Design the lid of a robot's control case. It is joined permanently to the walls and closes the case against wood dust. Nine cables leave through it.

1. Datum: x from the middle of the case, y rearwards from the outside of its front wall.
2. The walls stand at x ±290 and from y 0 to 390. A door frame ends at y 392, and the door moves from y 394 on.
3. A ventilated cover, 570 mm wide, stands in front of the case out to y -45. The lid covers it too.
4. Cable glands M25, nuts 32 mm across: nine at y 290, pitch 45, from x -202.5 to 157.5.
5. A clip for a 16 mm cable is held by one M5 screw at (-225,335), tightened from above with no access below.
6. Load: the cables' weight and pull.
7. Forty are needed a year.

The lid is a flat sheet of 2 mm DC01, 586 x 441 mm, laser-cut and welded on. A folded lid would need bends and corner seams, and here the walls already stiffen all the edges.

At the sides and in front it stands 3 mm past the case and the ventilated cover. That ledge takes a fillet weld from below. At the rear it stands out only 1 mm beyond the frame, and the door begins 1 mm further on.

The nine gland holes are 25.5 mm, half a millimetre over the thread. The nuts are 32 mm across flats and 37 mm over their corners, so at a pitch of 45 mm as little as 8 mm is left between them. That is too tight for the jaws of an open spanner, but a socket, about 44 mm outside, clears the next nut by 4 mm; the nuts are tightened with it before the cables are drawn in. For the clip, 2 mm of sheet would hold only two and a half turns of M5, so the hole is 6.4 mm and takes a pressed-in nut. The corners are rounded to 4 mm. Powder coating follows the welding, so that the seams are covered.

CAD program (build123d, mm):

```python
"""Controller roof. y = 0 lies 170 behind the outside of the front wall, from which the brief measures; z = 0 underneath."""

from build123d import *

CASE_X = 580
CASE_FRONT = -170
CASE_REAR = 220
SHEET_T = 2
CLINCH_HOLE = 6.4
GRILLE_OUT = 45
GLAND_D = 25
GLAND_PITCH = 45
OUTLETS = [(GLAND_PITCH * (k - 3.5), 120) for k in (*range(8), -1)]
ROOF_CLIP = (-225, 165)


def over(z):
    return Plane.XY.offset(z)


def on(plane, points):
    """Places on a face: on one that looks along Z the points are the piece's own x and y."""
    flip = -1 if plane.z_dir.Z < -0.99 else 1
    return Locations(*[plane.location * Pos(x, y * flip) for x, y, *_ in points])


class Cut(BasePartObject):
    """A round cut down from the face that it stands on."""

    def __init__(self, profile):
        super().__init__(Solid.revolve(Face(Wire.make_polygon([(r, 0, z) for r, z in profile])), 360, Axis.Z), mode=Mode.SUBTRACT)


def Bore(d, depth, lead=0, above=0):
    mouth = [(d / 2, -lead), (d / 2 + lead, 0)] if lead else [(d / 2, 0)]
    top = [(mouth[-1][0], above)] if above else []
    return Cut([(0, -depth), (d / 2, -depth), *mouth, *top, (0, above)] if lead or not above else [(0, -depth), (d / 2, -depth), *top, (0, above)])


with BuildPart() as roof:
    with BuildSketch():
        with Locations((0, (CASE_FRONT - GRILLE_OUT + CASE_REAR) / 2)):
            RectangleRounded(CASE_X + 6, CASE_REAR - CASE_FRONT + GRILLE_OUT + 6, 4)
        with Locations(*OUTLETS):
            Circle((GLAND_D + 0.5) / 2, mode=Mode.SUBTRACT)
    extrude(amount=SHEET_T)
    with on(over(SHEET_T), [ROOF_CLIP]):
        Bore(CLINCH_HOLE, SHEET_T)

result = roof.part
```
